We need the bottom cover of a small underwater crawler, 20 a year, which keeps borated water out at 20 m depth (0.2 MPa). It closes a hull rim of 282 × 138 mm with 6 mm corners, 5 mm walls and an O-ring in the rim's own groove. From the hull's centre, M3 threads lie at x ±26, ±78 and ±122 with y ±65, and at x ±137 with y ±38.

Four posts at (±32.5, ±17) end 0.2 mm above the cover's inner face and may carry it. Four gears, 57 mm over their tips and 6 mm wide, turn about cross axes 29 mm above that face, at x ±52.5 and y ±55, and need at least 1 mm of running room. The floor is 14 mm below the inner face, and nothing may catch on it.

The water presses this cover onto its seal, so the screws only have to squeeze the O-ring. What matters is bending. With the posts in the middle, the plate works roughly as two panels 128 mm square: 0.287 × 0.2 × 128² / 4² = 59 MPa in a 4 mm plate, far below the yield of 6061-T6. That leaves 10 mm to the floor.

The gears' tips come within 29 − 28.5 = 0.5 mm of the inner face. Four round recesses, 16 mm wide and 0.8 mm deep, give them 1.3 mm. They end at y = 63, 1 mm inside the hull's wall, so the sealing face stays whole.

The outline and holes are laser-cut from sheet. The 16 holes are countersunk from below, so no head hangs down to catch. Anodising protects the plate against the borated water and scraping.

The part in build123d (millimetres):

```python
"""Belly plate, inner face up; z = 0 is its outer face."""

from build123d import *

CLEAR = {2: 2.2, 2.5: 2.9, 3: 3.4}
SINK = 2.24  # ISO 10642 head, times d
AXLE_PITCH = 105
HULL_L = 282
HULL_W = 138
HULL_R = 6
BELLY_T = 4
BELLY_EDGE, END_SCREW_Y = 4, 38
BELLY_SCREWS = [(a * x, b * (HULL_W / 2 - BELLY_EDGE)) for x in (26, 78, 122) for a in (-1, 1) for b in (-1, 1)] + [
    (a * (HULL_L / 2 - BELLY_EDGE), b * END_SCREW_Y) for a in (-1, 1) for b in (-1, 1)]
GEAR_IN = -17
GEAR_W = 6
IDLER_X = AXLE_PITCH / 2
GEAR_Y = HULL_W / 2 + GEAR_IN
TIP_ROOM, TIP_ROOMS = (16, 0.8), [(a * IDLER_X, b * (GEAR_Y + GEAR_W / 2)) for a in (-1, 1) for b in (-1, 1)]  # recesses under the gears: diameter and depth, then places
FACING = {"+Z": (0, 0, 0), "-Z": (180, 0, 0), "+Y": (-90, 0, 0), "-Y": (90, 0, 0), "+X": (0, 90, 0), "-X": (0, -90, 0)}
DOWN = (Align.CENTER, Align.CENTER, Align.MAX)


def at(x=0, y=0, z=0, facing="+Z", spin=0):
    """A place whose z axis faces that way, spun about it."""
    return Pos(x, y, z) * Rot(*FACING[facing]) * Rot(0, 0, spin)


def drill(d, depth):
    Cylinder(d / 2, depth, align=DOWN, mode=Mode.SUBTRACT)


def countersink(d, depth):
    drill(CLEAR[d], depth)
    Cone(0, SINK * d / 2, SINK * d / 2, align=DOWN, mode=Mode.SUBTRACT)


def plate(x0, x1, width, r, y=0):
    with BuildSketch() as flat:
        with Locations(((x0 + x1) / 2, y)):
            RectangleRounded(x1 - x0, width, r)
    return flat.sketch


with BuildPart() as belly:
    extrude(plate(-HULL_L / 2, HULL_L / 2, HULL_W, HULL_R), amount=BELLY_T)
    with Locations(*[at(x, y, 0, "-Z") for x, y in BELLY_SCREWS]):
        countersink(3, BELLY_T)
    with Locations(*[(x, y, BELLY_T) for x, y in TIP_ROOMS]):
        drill(*TIP_ROOM)

result = belly.part
```
